- A dark, glossy strip round the rear of a mobile robot. Signal lamps shine out of it and the charging contacts come through it.
- Datum: height above the floor, and the robot's centre line.
- It lies in a recess of the rear cover, from z = 88 to 152 and 2.5 mm deep, and must end flush. The cover leans in 1° upward, has a slightly bowed end and clipped corners rounded to 32 mm, and the recess runs 50 mm on along both flanks.
- Lamps: at each clipped corner, 5 × 4 round lenses of 6.6 mm at 11.5 mm pitch, centred at z = 120 and square to the corner's face, 41° from straight back.
- Charging bars: 84 × 14 mm, on the centre line at z = 106 and 134.
- Knocks from docking; 0 to 40 °C.
- 800 a year.

The strip follows a bow, two rounded corners and a lean at once, so I mould it to shape. Polycarbonate takes the docking knocks, and a polished tool gives the gloss. It fills the recess at 2.5 mm thick and 63.6 mm high, with 0.2 mm free above and below.

The 40 lamp holes are drilled afterwards. They point 41° to either side of straight back, so moulding them would take a slide with 20 pins at each corner. At 800 a year a drilling fixture is the cheaper way. The holes are 7 mm, which leaves 0.2 mm round each lens.

Two slots of 85 × 15 mm let the charging bars through with 0.5 mm all round. The band therefore carries none of the docking force.

The model, in build123d:

```python
"""Rear band. z = 0 is the floor, x = 0 the robot's centre line, and straight back is -y."""

import math
from functools import cache
from build123d import *

BODY_X, BODY_Y = 242, 382  # half width and half length at the lower edge
CLIP_Y, CLIP_X, CROWN, CORNER_R = 310, 167, 6, 32  # where the clipped corners start, the bow of the ends, the rounding
BODY_Z = 30
WALL, DRAFT = 2.5, 1
SEAM_Y = 260
BAND_Z, BAND_TOP = 88, 152
DOT_PITCH, DOT_D, DOT_COLUMNS, DOT_ROWS = 11.5, 7, 5, 4
BAR_L = 84
BAR_H = 14
BAR_PITCH = 28
UP = (Align.CENTER, Align.CENTER, Align.MIN)
CUT = Mode.SUBTRACT
X, Y, Z = Vector(1, 0, 0), Vector(0, 1, 0), Vector(0, 0, 1)


def disc(d, z0, z1, mode=Mode.ADD):
    with Locations((0, 0, min(z0, z1))):
        Cylinder(d / 2, abs(z1 - z0), align=UP, mode=mode)


def both_sides(points):
    """An outline from its half at +x, given from -y to +y."""
    return [*points, *((-x, y) for x, y in reversed(points))]


def octagon(x, y, clip_x, clip_y):
    return both_sides([(clip_x, -y), (x, -clip_y), (x, clip_y), (clip_x, y)])


def moved_in(points, insets):
    """The corners of an anticlockwise outline whose sides are moved inward, all alike or each by its own amount."""
    insets = insets if isinstance(insets, list) else [insets] * len(points)
    sides = []
    for (x0, y0), (x1, y1), inset in zip(points, points[1:] + points[:1], insets):
        length = math.hypot(x1 - x0, y1 - y0)
        a, b = (y0 - y1) / length, (x1 - x0) / length
        sides.append((a, b, a * x0 + b * y0 + inset))
    return [((c * e - b * f) / (a * e - b * d), (a * f - c * d) / (a * e - b * d)) for (a, b, c), (d, e, f) in zip(sides[-1:] + sides[:-1], sides)]


def outline(points, radii=0):
    """A sketch through corners, rounded all alike or each by its own radius."""
    radii = radii if isinstance(radii, list) else [radii] * len(points)
    area = sum(a[0] * b[1] - b[0] * a[1] for a, b in zip(points, points[1:] + points[:1]))
    with BuildSketch() as sketch:
        Polygon(*(points if area > 0 else points[::-1]), align=None)
        for point, r in zip(points, radii):
            if r:
                fillet(sketch.vertices().sort_by_distance((*point, 0))[0], r)
    return sketch.sketch


def layers(sections):
    """A ruled solid through (z, sketch) pairs."""
    with BuildPart() as solid:
        loft([Pos(0, 0, z) * sketch for z, sketch in sections], ruled=True)
    return solid.part


def at(x, y, z, axis=Z, across=None):
    """A place whose z points along axis, and whose x points across."""
    return Location(Plane((x, y, z), x_dir=across or (Y if abs(axis.X) > 0.99 else X), z_dir=axis))


def lean(z):
    return (z - BODY_Z) * math.tan(math.radians(DRAFT))


@cache
def body_plan(inset):
    """The body's outline, moved inward: flat flanks, clipped and rounded corners, bowed ends."""
    bow = (CLIP_X**2 + CROWN**2) / (2 * CROWN)
    with BuildSketch() as plan:
        add(outline(moved_in(octagon(BODY_X, BODY_Y + 3 * CROWN, CLIP_X - 4 * CROWN * (BODY_X - CLIP_X) / (BODY_Y - CROWN - CLIP_Y), CLIP_Y), inset)))
        for s in (1, -1):
            with Locations((0, s * (BODY_Y - bow))):
                Circle(bow - inset, mode=Mode.INTERSECT)
        fillet(plan.vertices(), CORNER_R - inset)
    return plan.sketch


def hull(rows):
    """A solid through (z, inset) rows of the body's outline."""
    return layers([(z, body_plan(inset)) for z, inset in rows])


def flank(inset, z0, z1):
    """The rows of a surface that leans with the covers' draft."""
    return [(z, inset + lean(z)) for z in (z0, z1)]


LAMP_Z = (BAND_Z + BAND_TOP) / 2
BAR_ZS = (LAMP_Z - BAR_PITCH / 2, LAMP_Z + BAR_PITCH / 2)
DOTS = [(DOT_PITCH * (i - (DOT_COLUMNS - 1) / 2), DOT_PITCH * (j - (DOT_ROWS - 1) / 2)) for i in range(DOT_COLUMNS) for j in range(DOT_ROWS)]


def corner_face(s):
    """On the outside of the clipped corner at -y, on side s, with z outward."""
    out = Vector(s * (BODY_Y - CROWN - CLIP_Y), CLIP_X - BODY_X).normalized()
    return at(*(Vector(s * (BODY_X + CLIP_X) / 2, -(CLIP_Y + BODY_Y - CROWN) / 2, LAMP_Z) - out * lean(LAMP_Z)), out, Z.cross(out))


def lamp_face(s):
    """The corner's face as it leans."""
    return corner_face(s) * Rot(-DRAFT, 0, 0)


def bar_slots():
    with BuildPart() as slots:
        with BuildSketch(Plane.XZ.offset(BODY_Y - 10)):
            with Locations(*[(0, z) for z in BAR_ZS]):
                RectangleRounded(BAR_L + 1, BAR_H + 1, 3.5)
        extrude(amount=15)
    return slots.part


def moulded_band(rear):
    with BuildPart() as band:
        add(hull(flank(0, BAND_Z + 0.2, BAND_TOP - 0.2)))
        add(hull(flank(WALL, BAND_Z - 1, BAND_TOP + 1)), mode=CUT)
        split(bisect_by=Plane.XZ.offset(SEAM_Y))
        if rear:
            add(bar_slots(), mode=CUT)
    return band.part


rear = True

with BuildPart() as band:
    add(moulded_band(rear))
    with Locations(lamp_face(1), lamp_face(-1)), Locations(*DOTS):
        disc(DOT_D, 2, -5, CUT)

result = band.part
```
